Between the upper frame of a spraying drone and its removable tank unit sit four cushions that keep the joint tight and stop it rattling. The lower rail's top face is the datum. On it stands a round post of 10 mm diameter and 20 mm height, topped by an 8.5 mm screw head 5 mm high, which enters a 9.5 mm hole in the beam above. With the latches shut, that beam's flat underside is 21 mm above the datum; rail and beam are 30 mm wide. Each latch should pull with about 200 N against its cushion. Expect rain, spray chemicals and frequent removal. 20,000 are needed a year.

The gap is 21 mm when latched, and the cushion must push back with 200 N there. I make it 24 mm tall, so shutting the latch squeezes out 3 mm, or 12.5%. With a mean diameter of 22.7 mm and a bore of about 9.6 mm the section is 334 mm². EPDM of 65 Shore A, at a modulus near 4.8 MPa, then gives about 200 N; the first mouldings must confirm it.

The bore tapers from 9.8 to 9.4 mm. It grips the 10 mm post and needs no glue, yet clears the 8.5 mm screw head. The outside tapers by 3 degrees, from 24 mm at the rail to 21.5 mm, which helps it leave the mould and puts the broad end down. In a hard landing the post meets the beam after 1 mm more, so the rubber is not crushed.

CAD program (OpenSCAD, mm):

```openscad
// Module buffer.

$fn = 96;
eps = 0.01;

ARM_Z = 580;
SIDE_H = 66;
RAIL_Z = 493;

BUFFER_H = ARM_Z - RAIL_Z - SIDE_H + 3;

// A round pad from z0 to z1; with draft it narrows toward z1.
// Extra length at both ends continues the same taper.
module pad(d, z0, z1, draft = 0, extra = 0) {
    slope = tan(draft);
    translate([0, 0, z0 - extra])
        cylinder(
            h = z1 - z0 + 2 * extra,
            r1 = d / 2 + extra * slope,
            r2 = d / 2 - (z1 - z0 + extra) * slope
        );
}

difference() {
    pad(24, 0, BUFFER_H, 3);
    pad(9.8, 0, BUFFER_H, 0.5, extra = eps);
}
```
